An aluminium piston head, 62.4 mm across, slides about 20 mm in a burnished and anodised 63 mm bore. It needs a ring that seals air at up to 8 bar and keeps the head off the bore for 500,000 cycles at -20 to 80 °C. The head's groove is 8.8 mm wide with a 60.7 mm floor; in its middle lies a deeper groove, 2.7 mm wide with a 57.8 mm floor, which holds a nitrile O-ring of 2 mm cord to press the seal outward. The ring has to go on over the head in one piece, and friction must stay low, since springs return the piston. Production takes 20,000 a year.

Rubber sliding on the bore would wear and stick, so the O-ring only supplies the pressure and a polyurethane band does the sliding. TPU is tough, and stretches over the head easily: from 61.4 to 62.4 mm inside is 1.6%.

The band is moulded 63.4 mm across, 1 mm thick and 8.5 mm wide. The bore closes it to 63 mm. That leaves 1.6 mm for the 2 mm cord, a squeeze of 20%, and 0.15 mm between the band and its bed. While the head is centred, the bed doesn't press it, so friction doesn't depend on the tolerance of the band's bed. It also has 0.15 mm at each flank.

The width spreads the head's side load. Chamfers of 0.3 mm on both outer edges lead the band into the bore.

CAD program (build123d, mm):

```python
"""Piston seal."""

from build123d import *

SEAL_W = 8.5
SEAL_CHAMFER = 0.3
SEAL_D, SEAL_T = 63.4, 1  # as moulded; the bore closes it on to its O-ring


def half_section(points):
    """An outline of (radius, z) points, to be revolved about Z."""
    with BuildSketch(Plane.XZ) as section:
        with BuildLine():
            Polyline(*points, close=True)
        make_face()
    return section.sketch


inner, outer, half, c = SEAL_D / 2 - SEAL_T, SEAL_D / 2, SEAL_W / 2, SEAL_CHAMFER
with BuildPart() as seal:
    revolve(half_section([(inner, -half), (outer - c, -half), (outer, c - half), (outer, half - c), (outer - c, half), (inner, half)]), Axis.Z)

result = seal.part
```
